From the ground, a lineman opens and shuts an overhead isolator with a hook on a long stick. We need the lever that he pulls.

- It is carried at its middle by a steel tube, 32 mm outside and 26 mm inside, which holds it away from live parts and turns the isolator's shaft. The tube's end is joined to the lever's flat side.
- The shaft turns 65 degrees. This may take 142 N m, an estimate still to be tested. The lever is fitted so that it slopes 20 degrees with the knives shut, and 45 degrees the other way with them open.
- A stick pulls well only downwards, and with 500 N at most. Both opening and shutting must work that way.
- For delivery the lever lies flat on two supports 380 mm apart, between frame cheeks that are 960 mm apart.
- It lives outdoors for decades and is handled with bare hands when fitted.
- 600 a year, one per isolator.

Two arms with an eye at each end let the lineman pull down for both movements: one eye opens the knives, the other shuts them. The eyes are 340 mm from the middle, so 142 N m take 418 N when level. Where the lever slopes it takes more: 444 N at 20 degrees, with the knives shut, and 591 N at 45 degrees, with them open. There the lineman's 500 N give only 120 N m, too little to start shutting. So we ask the tube's designer to have the lever turned by 12.5 degrees before it is welded on, so that it slopes 32.5 degrees at both ends. Then 142 N m take 495 N at either end; with the eyes at 330 mm they would take 510 N. It must still be tested that the shaft takes no more. At 720 mm overall the lever lies between the cheeks. We ask the frame's designer to stow it 15 mm further left, so that its right eye lifts out 5 mm clear of the frame's strap.

It is a flat blank, laser-cut from 4 mm mild steel. Each arm tapers from 64 mm at the middle to 22 mm at the eye, much as the bending falls off. With 500 N on an eye, the stress stays between 63 and 69 MPa from the tube to 200 mm out. 

The eyes are 40 mm across with 26 mm holes. A 24 mm hole in the middle lets air and zinc out of the tube when both are hot-dip galvanised, and rain later. The tube lies level in use: below a 16 mm hole water would stand 5 mm deep, and this one leaves 1 mm. Beside it 40 mm of the lever's width remain, which even the full 170 N m of 500 N on an eye would stress to only 66 MPa. Outline and eyes have their edges broken by 0.2 mm.

CAD program (FreeCAD, mm):

```python
"""Hook lever."""

from math import acos, cos, degrees, radians, sin

import FreeCAD as App
import Part
from FreeCAD import Vector


def polar(r, angle, at=(0, 0)):
    return Vector(at[0] + r * cos(radians(angle)), at[1] + r * sin(radians(angle)), 0)


EDGE_BREAK = 0.2  # brushed onto the cut edges of pieces too long for the tumbler
HOOK_LEVER_R = 340
HOOK_LEVER_T = 4
LEVER_VENT_D = 24  # the tube's bore is 26


def eyed_lever(reach, root, neck, eye, hole, t):
    """A flat lever with an eye for the hook stick at each end."""
    flank = degrees(acos((root - neck) / reach))
    a = polar(root, flank)
    b = polar(eye / 2, flank + degrees(acos(neck / (eye / 2))), (reach, 0))
    tip = reach + eye / 2

    outline = Part.Wire([
        Part.Arc(Vector(-a.x, a.y, 0), Vector(0, root, 0), a).toShape(),
        Part.LineSegment(a, b).toShape(),
        Part.Arc(b, Vector(tip, 0, 0), Vector(b.x, -b.y, 0)).toShape(),
        Part.LineSegment(Vector(b.x, -b.y, 0), Vector(a.x, -a.y, 0)).toShape(),
        Part.Arc(Vector(a.x, -a.y, 0), Vector(0, -root, 0), Vector(-a.x, -a.y, 0)).toShape(),
        Part.LineSegment(Vector(-a.x, -a.y, 0), Vector(-b.x, -b.y, 0)).toShape(),
        Part.Arc(Vector(-b.x, -b.y, 0), Vector(-tip, 0, 0), Vector(-b.x, b.y, 0)).toShape(),
        Part.LineSegment(Vector(-b.x, b.y, 0), Vector(-a.x, a.y, 0)).toShape(),
    ])
    lever = Part.Face(outline).extrude(Vector(0, 0, t))
    for x in (-reach, reach):
        lever = lever.cut(Part.makeCylinder(hole / 2, t, Vector(x, 0, 0)))
    return lever


lever = eyed_lever(HOOK_LEVER_R, 32, 11, 40, 26, HOOK_LEVER_T)

# the outline and the eyes
rims = [e for e in lever.Edges if e.BoundBox.ZLength < HOOK_LEVER_T / 2]
lever = lever.makeChamfer(EDGE_BREAK, rims)

# vents its tube, and drains it to the last 1 mm
lever = lever.cut(Part.makeCylinder(LEVER_VENT_D / 2, HOOK_LEVER_T))

result = lever
Part.show(result)
```
